- Five copper tabs stand out from the front of a transformer coil as voltage taps. This part holds their feet down on the coil and insulates between them.
- Datum: the coil's vertical centreline, at the middle tab's height.
- The tabs' upright legs are 12 mm high and 3 mm thick. Their centres are 11.5 mm right at −26, 0 and +26 mm, and 11.5 mm left at −13 and +13 mm.
- The feet are 3 mm thick, lie flat on the coil and point away from the centreline, to 26 mm from it. The inside bend radius is 3 mm.
- Beside each leg, 3.2 mm nearer the centreline, rises a loop of two 1.7 mm wires, or one wire at the lowest tab.
- The coil's flat face is 56 mm wide. Two glass tapes, each 10 mm wide, go round coil and part.
- A tap bolt tightened carelessly makes one tab push outward with 250 N.
- Copper at about 120 °C; baked varnish.
- 1,500 a year.

The board has to insulate, stay stiff near warm copper and resist a 250 N push. GPO-3 glass-polyester laminate does this as a flat piece, sawn from strip and drilled in a jig.

- **Outline:** 50 × 88 mm. The width covers the feet to within 1 mm of their ends and stays on the coil's flat face. The height leaves 10 mm for a tape at each end, 2 mm clear of the outermost tabs.
- **Holes:** five, 13 mm across. A 12 × 3 mm leg is 12.4 mm over its corners, so a plain round hole passes it, with room beside it for the wire loop.
- **Countersinks:** 16 mm across at 90°, on the coil side. They clear the tabs' inside bends, so the board lies flat on the feet.
- **Thickness:** 6 mm. The tapes hold the board 78 mm apart, so 250 N at the middle tab bends it with 250 × 78 / 4 = 4,900 N·mm. Across the countersink 34 mm of width remains, which gives 4,900 / (34 × 6² / 6) ≈ 24 MPa.

CAD program (build123d, mm):

```python
"""Tap board. Holds down the feet of the five tabs, which stand through it; the countersinks clear their bends.

Drawn lying on its coil side, at Z = 0; up on the coil is +Y here.
"""

from build123d import *

COIL_H = 166
COLLAR_H = 10
TAP_COUNT, TAP_PITCH, TAP_X, TAP_FIRST = 5, 13, 10, 8
TAP_T = 3
TAP_BOARD_W = 50
TAP_BOARD_T = 6
TAB_HOLE = 13
TAB_SINK = 16
WINDING_H = COIL_H - 2 * COLLAR_H
MIDDLE_TAP = TAP_COUNT // 2
TAP_Z = TAP_FIRST + MIDDLE_TAP * TAP_PITCH - WINDING_H / 2  # the middle tap, from the middle of the coil
TAP_BOARD_H = COIL_H + 2 * TAP_Z
TAP_ROWS = [((-1) ** k, TAP_Z + (k - MIDDLE_TAP) * TAP_PITCH) for k in range(TAP_COUNT)]  # side and height
TAB_HOLES = [(s * (TAP_X + TAP_T / 2), z - TAP_Z) for s, z in TAP_ROWS]
ON_END = (Align.CENTER, Align.CENTER, Align.MIN)

with BuildPart() as board:
    Box(TAP_BOARD_W, TAP_BOARD_H, TAP_BOARD_T, align=ON_END)
    with Locations(TAB_HOLES), Locations(Rot(180, 0, 0)):
        CounterSinkHole(TAB_HOLE / 2, TAB_SINK / 2, counter_sink_angle=90)

result = board.part
```
